The steering handle of a paving clamp is made of two steel tubes, one pushed over the other and cross-bolted. Their walls are only 2 mm thick, and tightening the bolts would flatten them. This part fills the inner tube.

Measured up the inner tube from the point where its bend ends and the straight part begins:

- The inner tube is 30 mm outside, 26 mm inside, and ends at 258 mm.
- Below 0 it curves away with a centre-line radius of 120 mm.
- Two M8 bolts cross both tubes, at 70 and 222 mm, in the same plane as the bend.
- A push on the handle loads the joint with 120 N m.
- The part must not slide away down the bend when dropped in from the top, must not rust fast, and should add little weight.
- 1,200 a year.

The core only has to resist crushing, so a plastic rod will do. PA6 can't rust into the tube and weighs about a seventh of steel. It is sawn from rod, 25.4 mm in diameter, which drops into the 26 mm bore with 0.3 mm all round.

Its length of 266 mm keeps it near its height. Lying flush with the tube's top, it reaches 8 mm below the start of the bend. There the tube has curved by 120 - √(120² - 8²) = 0.27 mm, and the core sticks within about 5 mm below that. A drift through the cross holes lifts it into line.

Two 9 mm cross holes, 78 and 230 mm from the lower end, then line up with the bolts. The 120 N m become 120 / 0.152 = 790 N at each bolt, and the core keeps the walls round under it. Tightening can press far harder. The usual 25 N m on an M8 bolt give about 25 / (0.2 × 0.008) = 15,600 N. Even if the two walls spread that from the 13 mm head to a 21 mm circle, less the 9 mm hole, the core gets 15,600 / 283 = 55 MPa, and damp PA6 yields at about 45. So the bolts get locknuts, tightened to only 5 N m above the nut's own drag: 3,100 N, or 11 MPa. One core serves both bolts, so neither needs a loose spacer.

The model, in CadQuery:

```python
"""Long core. Fills the straight top of the handle's inner tube, and reaches 8 mm into the bend.

Its lower end is z = 0, 8 mm below the brief's zero. In the heights among the constants, the brief's zero is at 72.
"""

import cadquery as cq

M8 = 8
CLEAR = {M8: 9}
SOCKET_Z = -48
HANDLE_FOOT_R = 120
HANDLE_FOOT_TOP = 330
HANDLE_BOLT_ZS = (142, 294)
CORE_D = 25.4


def core(length, *zs):
    holes = (
        cq.Workplane("XZ")
        .pushPoints([(0, z) for z in zs])
        .circle(CLEAR[M8] / 2)
        .extrude(CORE_D, both=True)
    )
    return cq.Workplane("XY").circle(CORE_D / 2).extrude(length).cut(holes)


LONG_CORE_Z = SOCKET_Z + HANDLE_FOOT_R - 8

result = core(HANDLE_FOOT_TOP - LONG_CORE_Z, *[z - LONG_CORE_Z for z in HANDLE_BOLT_ZS])
```
